Under a mower deck, each rotor hub passes through a slot in the belt guard, and grass gets in there. The slot is 46 mm wide and 79 long, because the hub moves 33 mm along it when the belt is tensioned. Find a cover that turns with the hub and closes the slot wherever the hub stands.

The steel hub has a 39.8 mm pilot above a 44 mm shoulder; the shoulder is 4 mm under the guard. Knife nuts circle the axis from a radius of 90 mm outward. Speed is 3,600 rpm, and 800 covers are needed a year.

A flat disc on the hub does the job without touching anything. When the hub stands at one end of its travel, the slot's far end is 33 + 23 = 56 mm from the axis. A disc of 124 mm diameter covers that with 6 mm to spare, and stays 28 mm inside the knife nuts.

It is 2 mm DC01 sheet. Resting on the shoulder, it fills half of the 4 mm space and leaves a 2 mm running gap below the guard, too narrow for much grass.

The 40 mm hole centres it on the pilot, where it is welded; a round disc centred this way adds no unbalance worth correcting. The laser cuts both circles, and tumbling dulls the edges for the mechanic's hands.

The model, in CadQuery:

```python
"""Grass shield."""

import cadquery as cq

CARRIER_PILOT = 40
GUARD_T = 2
SHIELD_D = 124

result = (
    cq.Workplane("XY")
    .circle(SHIELD_D / 2)
    .circle(CARRIER_PILOT / 2)
    .extrude(GUARD_T)
)
```
